On its left side a keyboard tray hangs on a ball slide, and this piece joins the two. Take y from the back of the tray's front lip and depth from the tray's top. The tray's board is 12 mm thick, runs to y 352 and has a rebate 3 mm deep in its underside for this piece. Two cross ribs 18 mm thick end at its inner face, centred at y 83 and 343, 24 mm down. The fixed bearer's face is 36.5 mm out from those rib ends, and the slide between wants 19.1 to 19.9 mm. The slide's holes lie at y 23, 138 and 253, 26.5 mm down. A fixed deck is 53 mm down. Half of a 150 N forearm load acts at y 46. 150 a year.

The slide's room decides the thickness: 36.5 less 17 leaves 19.5, the middle of its range. Plywood of 18 mm nominal would leave 18.5 and varies from sheet to sheet, so the birch plywood is faced to 17 first, then routed and painted with the glue faces masked.

The piece is 352 long and 39 high. Its top 3 mm sit glued in the board's rebate, and its lower edge clears the deck by 5 mm.

Three 3 mm pilot holes go right through for the slide's screws. The front screw takes most: 75 / 3 + 75 × 92 / 230, or 55 N, besides the tray's own weight. Two 4 mm holes take screws into the ribs. They are countersunk on the outside, so that no head touches the slide.

The part in OpenSCAD (millimetres):

```openscad
/*
Left runner.

X runs toward the front from the middle of its length (the brief's y 176), Y up from its
lower edge (48 below the tray's top), and Z outward from its inner face to the slide.
*/

$fn = 96;
eps = 0.01;

PLY = 9; BOARD = 12; PLANK = 18; // birch plywood
HOUSING = 3;
SCREW_HOLE = 4;
SINK = 7.2;
CASTER_H = 132; PACKER = 6; // these heights add up, from the ground, to the fixed deck's underside, DECK_Z
EAR_TOP = CASTER_H + PLANK;
UNDER = EAR_TOP + PACKER;
FLOOR = UNDER + PLY;
BED_FOAM = 12;
LOW_H = 537;
LOW_Z = FLOOR + BED_FOAM;
DECK_Z = LOW_Z + LOW_H + 2 * PLY + BED_FOAM;
RUNNER_T = PLANK - 1; // faced to thickness, so that the slides' room doesn't vary with the sheet
SLIDE_H = 53; SLIDE_INSET = 6;
SLIDE_Z = DECK_Z + BOARD + SLIDE_H / 2;
SLIDE_L = 500;
SLIDE_PILOT = 3;
TRAY_D = 370;
RUNNER_HOLES = [-215, -100, 15];
TRAY_H = 48; TRAY_TOP = 809;
WELL_Y = 110;
RIB_H = 24;

RUNNER_L = TRAY_D - PLANK; RUNNER_H = TRAY_H - BOARD + HOUSING;
RIB_Y = [WELL_Y - PLANK / 2, TRAY_D - PLANK / 2];
RUNNER_Y = PLANK + RUNNER_L / 2; // middle of the runner, from the front of the tray
RIB_SCREWS = [for (y = RIB_Y) [RUNNER_Y - y, TRAY_H - BOARD - RIB_H / 2]];
RUNNER_SCREWS = [
    for (y = RUNNER_HOLES)
        [RUNNER_Y - (SLIDE_INSET + SLIDE_L / 2 + y), SLIDE_Z - (TRAY_TOP - TRAY_H)]
];

module hole(d) {
    translate([0, 0, -eps])
        cylinder(d = d, h = RUNNER_T + 2 * eps);
}

// 90 degree countersink, open at the outer face
module csk_hole(d, sink) {
    depth = (sink - d) / 2;
    hole(d);
    translate([0, 0, RUNNER_T - depth])
        cylinder(r1 = d / 2, r2 = sink / 2 + eps, h = depth + eps);
}

module rail() {
    difference() {
        translate([-RUNNER_L / 2, 0, 0])
            cube([RUNNER_L, RUNNER_H, RUNNER_T]);
        for (p = RUNNER_SCREWS)
            translate(p) hole(SLIDE_PILOT);
        for (p = RIB_SCREWS)
            translate(p) csk_hole(SCREW_HOLE, SINK);
    }
}

rail();
```
